Along a robot's forearm, this shaft turns the wrist's first reducer at 1,270 rpm with up to 70 N·m, while two thinner shafts, together 6.4 kg/m, run inside it and lean on its bore through rings of 56.7 mm. On a scale along the axis, the driving gear has splines of module 0.8 with 79 teeth from 34 to 67 mm and a 65.45 mm shrink bore from 67 to 100 mm; the reducer's input has the same splines from 1,327 to 1,367 mm, must slide off with the wrist and shifts by about half a millimetre as the forearm warms. The forearm leaves 88 mm clear, the innermost shaft runs at 3,125 rpm, so the set may not whirl below 4,000, and 150 are needed a year.

Whirling decides this shaft. It has to be a tube anyway, so I use drawn 42CrMo4 of 66 × 57 mm, sawn to 1,329 mm. Alone it whirls near 6,400 rpm; with the inner shafts' mass on it, near 4,600. Strength is no issue: 70 N·m gives about 6 MPa in the thinnest neck.

The 57 mm bore stays as drawn and takes the rings with 0.3 mm of play. A slim lead-in at each end helps them in.

Both ends have hobbed splines, 64.8 mm over the tips. Behind each a 12 mm neck, just below the teeth's roots, lets the hob run out. The rear end has 20 mm of teeth and a ground land of 65.51 mm, 32 mm long, on which the gear is shrunk with 0.06 mm, so the two run as one. At the front, 38 mm of teeth slide in the reducer and let the wrist come away.

The model, in CadQuery:

```python
"""Axis 4 shaft."""

import math
import cadquery as cq

FOREARM = 1645
K5 = 0.011


class Splines:
    """Involute splines, centred on their flanks; they have the teeth of a gear unless told otherwise."""

    def __init__(self, module, teeth, shift=0, pressure=20, addendum=1, dedendum=1.25):
        self.module = module
        self.teeth = teeth
        self.shift = shift
        self.pressure = pressure
        self.addendum = addendum
        self.dedendum = dedendum

    def across(self, height):
        return self.module * (self.teeth + 2 * (self.shift + height))

    @property
    def tip_d(self):
        return round(self.across(self.addendum), 2)

    @property
    def root_d(self):
        return round(self.across(-self.dedendum), 2)

    @property
    def bore(self):
        return round(self.across(-0.45), 1)

    @property
    def size(self):
        """Over the floors of the hub's ways."""
        return round(self.across(self.addendum + 0.1), 1)


SPLINES_4 = Splines(0.8, 79)


def polar(radius, angle):
    return radius * math.cos(math.radians(angle)), radius * math.sin(math.radians(angle))


def involute(angle):
    return math.tan(angle) - angle


def flank_point(radius, module, teeth, pressure, width):
    """On the involute flank of a gap that lies about the X axis and has that width along the pitch circle."""
    pitch, angle = module * teeth / 2, math.radians(pressure)
    local = math.acos(min(pitch * math.cos(angle) / radius, 1))
    return polar(radius, math.degrees(width / (2 * pitch) - involute(angle) + involute(local)))


def spline_radii(s):
    return [size / 2 for size in (s.bore - 0.2, (2 * s.bore + s.size) / 3, s.size)]


def spline_tooth(s):
    """A shaft's tooth, along the pitch circle."""
    return s.module * (math.pi / 2 + 2 * s.shift * math.tan(math.radians(s.pressure)))


def shaft_splines(s, z0, z1):
    """The gaps that leave a shaft's teeth standing, one of them on +X."""
    width = math.pi * s.module - spline_tooth(s)
    (x0, y0), (x1, y1), (x2, y2), (x3, y3) = [
        flank_point(r, s.module, s.teeth, s.pressure, width) for r in (s.root_d / 2, *spline_radii(s))
    ]
    gap = (
        cq.Workplane("XY")
        .moveTo(x0, y0)
        .lineTo(x1, y1)
        .threePointArc((x2, y2), (x3, y3))
        .lineTo(x3 + 1, y3)
        .lineTo(x3 + 1, -y3)
        .lineTo(x3, -y3)
        .threePointArc((x2, -y2), (x1, -y1))
        .lineTo(x0, -y0)
        .close()
        .extrude(z1 - z0)
        .val()
    )
    return (
        cq.Workplane("XY", origin=(0, 0, z0))
        .polarArray(0, 180 / s.teeth, 360, s.teeth)
        .eachpoint(lambda place: gap.moved(place), useLocalCoordinates=True)
    )


WRIST_FLANGE = FOREARM - 329
LAND_4 = (65.5, 32)  # gear 4 is shrunk on this land of its tube, ahead of the splines, so the two run as one shaft
BOLT_SEAT_4 = 11  # the axis 4 reducer's carrier and input begin this far from the forearm's flange
ENGAGED = {4: 38}
HOB_RUN_OUT, SHAFT_LEAD_IN, BORE_LEAD_IN = 12, 1, (0.45, 2)


class Shaft:
    """Tube from x0 to x1 on axis 4; splined gives the teeth's length at each end."""

    def __init__(self, stock, bore, x0, x1, splines, splined):
        self.stock = stock
        self.bore = bore
        self.x0 = x0
        self.x1 = x1
        self.splines = splines
        self.splined = splined


SHAFT_4 = Shaft(66, 57, 36, WRIST_FLANGE + BOLT_SEAT_4 + ENGAGED[4], SPLINES_4, (20, ENGAGED[4]))


def splined_ends(s):
    return (s.x0, s.x0 + s.splined[0] + 2), (s.x1 - s.splined[1] - 2, s.x1)


def shaft_contours(s):
    """Both ends have a lead-in, outside and in the bore, and the necks have sides of 45 degrees."""
    tip, neck = s.splines.tip_d / 2, round(s.splines.root_d - 0.1, 1) / 2
    land, stock = (LAND_4[0] + K5) / 2, s.stock / 2
    rear, front = s.x0 + s.splined[0], s.x1 - s.splined[1]  # where the teeth end
    seat = rear + HOB_RUN_OUT
    outer = [
        (tip - SHAFT_LEAD_IN, s.x0),
        (tip, s.x0 + SHAFT_LEAD_IN),
        (tip, rear),
        (neck, rear + tip - neck),
        (neck, seat - (land - neck)),
        (land, seat),
        (land, seat + LAND_4[1]),
        (stock, seat + LAND_4[1]),
        (stock, front - HOB_RUN_OUT),
        (neck, front - HOB_RUN_OUT + stock - neck),
        (neck, front - (tip - neck)),
        (tip, front),
        (tip, s.x1 - SHAFT_LEAD_IN),
        (tip - SHAFT_LEAD_IN, s.x1),
    ]
    r, (wide, deep) = s.bore / 2, BORE_LEAD_IN
    inner = [(r + wide, s.x0), (r, s.x0 + deep), (r, s.x1 - deep), (r + wide, s.x1)]
    return outer, inner


s = SHAFT_4

outer, inner = shaft_contours(s)
shaft = cq.Workplane("XZ").polyline(outer + inner[::-1]).close().revolve(360, (0, 0), (0, 1))
for end in splined_ends(s):
    shaft = shaft.cut(shaft_splines(s.splines, *end))

result = shaft
```
